The sail of a flooded submarine model is split along its centre plane. This part is the port half. Two are needed a year. Sizes are x from station 0 and z from the shaft line, in mm.

- Outside: a 100 thick foil, trailing edge at x 2308, leading edge from x 3019 at z 270 to x 3001 at z 630.
- Below: a deck falling from z 304 to 285. Above: a cap at z 603. Aft of x 2470 a fairing takes everything above z 545.
- Starboard half: 6 mm pins standing out 10 at (2440, 420) and (2972, 325); M6 threads at (2555, 324), (2775, 324), (2555, 588) and (2900, 588).
- Plane shaft at (2944, 502), in a 14 mm bush whose flange seats 27.5 from the centre plane.
- Inside: a rod hanging at x 2675 from z 603 to 439, with 50 mm lead discs on it, a charging socket at x 2715 to 2755 and z 562 to 600 that reaches 16 into this half, a pushrod and cables.
- Fresh water, 5 to 35 °C; little weight high up.

The half has one flat face and one curved flank, so I mill it from PVC plate from both sides. PVC does not corrode, and two a year would not repay a mould.

The inside is pocketed to save weight high up. Pocket depth follows the foil: 20, 30 and 37 mm going forward, then 27.5 mm at the plane shaft, where the floor is also the bush's seat. The walls are at least 9 mm in the first three pockets and thin to about 3 mm at the front edge of the last. A well 56 mm wide and 27.5 mm deep gives the lead discs 3 mm fore and aft and 2.5 mm at the side, and leaves a wall of about 16 mm there.

The forward pin has a round hole and the aft one a slot 9 mm long. The first locates the half and the second only stops it turning, so small errors in pin spacing do not matter. The four screw heads sit in 11 mm counterbores, 16 mm from the joint, below the flank. The foot follows the deck with a 0.2 mm gap at the centre plane. The deck falls away sideways, so the gap opens to about 2 mm under the thickest part of the flank.

CAD program (CadQuery, mm):

```python
"""Port sail."""

import math
import cadquery as cq

HULL_R = 250
STERN_X, STERN_R = 50, 26
RUN_X, RUN_POWER = 1500, 2.3
BOW_X, NOSE_X, BOW_POWERS = 2950, 3995, (2.7, 3.1)
DROOP, DROOP_POWER = 36, 8
CASING_H = 54
CASING_RISES, CASING_FALLS = (650, 1850), (4000, 2350)
SAIL_TAIL_X, SAIL_T, SAIL_EDGE = 2308, 100, 4
SAIL_NOSE = [(270, 3019), (630, 3001)]  # height and x of the leading edge
SAIL_TOP = 603
SCALLOP_Z = 411
SCALLOP_R = 24
SCALLOP_DEPTH = 10
FAIRING_X, FAIRING_Z = 2470, 545
SAIL_ROOMS = [(2500, 2620, 20), (2600, 2720, 30), (2700, 2870, 37), (2850, 2965, 27.5)]  # from, to, depth in each half
SAIL_ROOM_Z, SAIL_WELL, SAIL_WELL_DEPTH = (345, 572), (2866, 2930), 22
SAIL_SCREWS, SAIL_SCREW_SEAT = [(2555, 324), (2775, 324), (2555, 588), (2900, 588)], 16
SAIL_DOWELS = [(2440, 420), (2972, 325)]
CAP_VENT_X = 2735
CHARGE_WELL = (60, 20)
STACK_X = 2675
STACK_WELL = 56
PLANE_X = 2944
PLANE_Z = 502
STOCK_D = 12
CLEARANCE = {2: 2.4, 2.5: 2.9, 3: 3.4, 4: 4.5, 5: 5.5, 6: 6.6, 8: 9, 10: 11}


def foil(span, nose, tail, thickness, edge):
    """A NACA four-digit section across Z, with a blunt trailing edge."""
    points = []
    for k in range(-14, 15):
        s = (k / 14) ** 2
        half = 5 * (thickness - 0.3 * edge) * (0.2969 * s**0.5 - 0.126 * s - 0.3516 * s**2 + 0.2843 * s**3 - 0.1036 * s**4) + s * edge / 2
        points.append(cq.Vector(nose + (tail - nose) * s, math.copysign(half, k), span))
    return cq.Wire.assembleEdges([
        cq.Edge.makeSpline(points, parameters=list(range(len(points)))),
        cq.Edge.makeLine(points[-1], points[0]),
    ])


def lines(x):
    """Radius, height of the centre and height of the casing at x."""
    bow, run = max(x - BOW_X, 0) / (NOSE_X - BOW_X), max(RUN_X - x, 0) / (RUN_X - STERN_X)
    ease = lambda a, b: (1 - math.cos(math.pi * min(max((x - a) / (b - a), 0), 1))) / 2
    radius = HULL_R * (1 - bow ** BOW_POWERS[0]) ** (1 / BOW_POWERS[1]) - (HULL_R - STERN_R) * run**RUN_POWER
    return radius, -DROOP * bow**DROOP_POWER, CASING_H * ease(*CASING_RISES) * ease(*CASING_FALLS)


def sail_form():
    sections = [foil(z, nose, SAIL_TAIL_X, SAIL_T, SAIL_EDGE) for z, nose in SAIL_NOSE]
    return cq.Workplane(obj=cq.Solid.makeLoft(sections, True))


def sail_outline():
    """Side view of a sail half: on the deck, under the cap, notched for the fairing, with a scallop in its trailing edge."""
    foot = [(x, sum(lines(x)) + 0.2) for x in range(SAIL_TAIL_X - 20, SAIL_NOSE[0][1] + 100, 95)]
    scallop = (
        cq.Workplane("XZ")
        .center(SAIL_TAIL_X + SCALLOP_DEPTH - SCALLOP_R, SCALLOP_Z)
        .circle(SCALLOP_R)
        .extrude(-SAIL_T)
    )
    return (
        cq.Workplane("XZ")
        .spline(foot)
        .lineTo(foot[-1][0], SAIL_TOP)
        .lineTo(FAIRING_X, SAIL_TOP)
        .lineTo(FAIRING_X, FAIRING_Z + 7)
        .tangentArcPoint((-7, -7), relative=True)
        .lineTo(foot[0][0], FAIRING_Z)
        .close()
        .extrude(-SAIL_T)
        .cut(scallop)
    )


SAIL_POCKETS = [*[(*room, SAIL_ROOM_Z) for room in SAIL_ROOMS], (*SAIL_WELL, SAIL_WELL_DEPTH, (HULL_R + 20, SAIL_ROOM_Z[0] + 30)),
                *[(*well, (SAIL_ROOM_Z[1] - 30, SAIL_TOP + 12)) for well in ((STACK_X, CAP_VENT_X + CHARGE_WELL[0] / 2, CHARGE_WELL[1]), (STACK_X - STACK_WELL / 2, STACK_X + STACK_WELL / 2, SAIL_ROOMS[-1][2]))]]

part = sail_form().intersect(sail_outline())

for x0, x1, depth, (z0, z1) in SAIL_POCKETS:
    part = part.cut(
        cq.Workplane("XZ", origin=((x0 + x1) / 2, 0, (z0 + z1) / 2))
        .rect(x1 - x0, z1 - z0)
        .extrude(-depth)
        .edges("|Y")
        .fillet(9)
    )

joint = cq.Workplane("XZ")
part = part.cut(cq.Workplane("XZ").pushPoints([(PLANE_X, PLANE_Z)]).circle((STOCK_D + 2) / 2).extrude(-SAIL_T))
part = part.cut(cq.Workplane("XZ").pushPoints(SAIL_DOWELS[1:]).circle(6 / 2).extrude(-11))

# the aft dowel only clocks this half
part = part.cut(cq.Workplane("XZ").pushPoints(SAIL_DOWELS[:1]).slot2D(9, 6).extrude(-11))

part = part.cut(cq.Workplane("XZ").pushPoints(SAIL_SCREWS).circle(CLEARANCE[6] / 2).extrude(-SAIL_T))
part = part.cut(
    cq.Workplane("XZ", origin=(0, SAIL_SCREW_SEAT, 0))
    .pushPoints(SAIL_SCREWS)
    .circle(11 / 2)
    .extrude(-SAIL_T / 2)
)

result = part
```
